A mower's lift frame and its two rams turn on six of these, 720 a year, out in the mud and with up to 35 kN on each. Measured from the outer face of the first cheek, each joint is 58 mm wide with 25 mm bores: most have two 8 mm cheeks with a 40 or 41 mm wide eye or bush between them, and two have a fork with 18 mm cheeks round a 20 mm arm. The pin must stand still in its cheeks while the eye turns, for which four of the joints have an 8 mm high welded bar whose face is 18.5 mm from the axis, and it must come out with ordinary spanners.

Bending decides the diameter. With 35 kN on a 41 mm eye between 8 mm cheeks, the moment is 0.26 kN m, and a 24.9 mm shank sees about 172 MPa. A 20 mm pin would see about 330 MPa, near the yield of C45.

It is turned from 36 mm hexagon bar, which stays as an 8 mm thick head. That saves milling flats: one of them lies 0.5 mm from the welded bar and stops the pin from turning, and all of them fit a spanner. The brief gives the two forks no such bar, and without one the pin would turn there and wear the fork's bores. So the rams' designer is asked for the same 8 mm high bar on each fork, welded on the cheek under the pin's head, on the side toward the rod, with its face 18.5 mm from the axis. It has to be welded on before the rod goes into its cylinder, to keep the heat away from the seals. The pin's head suits it without a change.

The shank is 58 mm long, as wide as the joint, and steps down to an M16 thread. The nut and its washer pull up against that step, so they can't squeeze the cheeks onto the eye. A relief groove behind the thread lets the nut run home. The shank is 0.1 mm under size, so it slides in by hand.

The model, in CadQuery:

```python
"""Pivot pin."""

from math import cos, radians
import cadquery as cq

PITCH = {3: 0.5, 4: 0.7, 5: 0.8, 6: 1, 8: 1.25, 10: 1.5, 12: 1.75, 14: 2, 16: 2, 20: 2.5}
PIN_PLAY = 0.1
CHASSIS_T = 8
CHEEK_GAP = 42
PIN_D, PIN_GRIP, PIN_THREAD, PIN_FLATS = 25, CHEEK_GAP + 2 * CHASSIS_T, 16, 36
PIN_HEAD = 8


def turned(profile):
    """A piece revolved about z from its half section."""
    return cq.Workplane("XZ").polyline(profile).close().revolve(360, (0, 0), (0, 1))


def pin_blank(d, grip, thread, flats):
    """What is turned of a pin, drawn from under its head; a nut draws its shoulder up."""
    core, end, r = thread / 2 - 0.8 * PITCH[thread], -grip - 1.5 * thread - 2, round(0.58 * flats)
    shank = (d - PIN_PLAY) / 2
    bevel = r - (flats / 2 - 0.5)
    return turned([
        (0, PIN_HEAD),
        (r - bevel, PIN_HEAD),
        (r, PIN_HEAD - bevel),
        (r, 0),
        (shank, 0),
        (shank, -grip + 0.8),
        (shank - 0.8, -grip),
        (core, -grip),
        (core, -grip - 3),
        (thread / 2, -grip - 4.5),
        (thread / 2, end + 1.5),
        (thread / 2 - 1.5, end),
        (0, end),
    ])


d = PIN_D
grip = PIN_GRIP
thread = PIN_THREAD
flats = PIN_FLATS

hexagon = cq.Workplane("XY").polygon(6, flats / cos(radians(30))).extrude(2 * grip, both=True)

result = pin_blank(d, grip, thread, flats).intersect(hexagon)
```
